One part is to close the end of a climbing arm's hub and hold the arm on its drive shaft. Measure from the hub's end face, outward.

- The hub is 60 across with a 19 mm square bore; the shaft fills the bore and ends flush.
- The shaft has an M8 thread in its end. The hub passes six M5 screws on a 46 mm circle, the first at 30 degrees.
- A 78 mm bearing sits round the hub, its face 0.4 below the datum. It must be caught if it works outward.
- A pulley turns round all this, with an 88 mm recess whose rim stands 2.6 above the datum. Only screw heads may stand above that rim.
- Pull on the arm along the shaft: 310 N.
- Mud and water; aluminium barred. 80 a year.

A flat disc does the whole job, so it is laser-cut from 1.5 mm S355 and zinc-plated against the wet, with nothing to machine.

The M8 screw holds the disc to the shaft and the six M5 screws hold it to the hub, so the arm cannot slide off. Under a pull along the shaft the hub pushes on the disc from 9.5 mm off the axis, while the M8 head's rim is at 7 mm. With a lever of only 2.5 mm, 310 N hardly bends the sheet.

At 86 mm across it covers the bearing and stays 1 mm clear of the turning recess. It rests on the hub, 0.4 mm off the bearing, so it does not rub, but it catches the bearing if that creeps. Its outer face stays 1.1 mm below the pulley's rim. The holes are plain clearance holes, 9 and 5.5.

The model, in CadQuery:

```python
"""Hub cap."""

import cadquery as cq

M5, M8 = 5, 8
CLEAR = {M5: 5.5, M8: 9.0}
SHAFT_END = 306.4
HUB_PCD = 46

cap = (
    cq.Workplane("XY")
    .circle(86 / 2)
    .circle(CLEAR[M8] / 2)
    .extrude(307.9 - SHAFT_END)
    .cut(
        cq.Workplane("XY")
        .polarArray(HUB_PCD / 2, 30, 360, 6)
        .circle(CLEAR[M5] / 2)
        .extrude(307.9 - SHAFT_END)
    )
)

result = cap
```
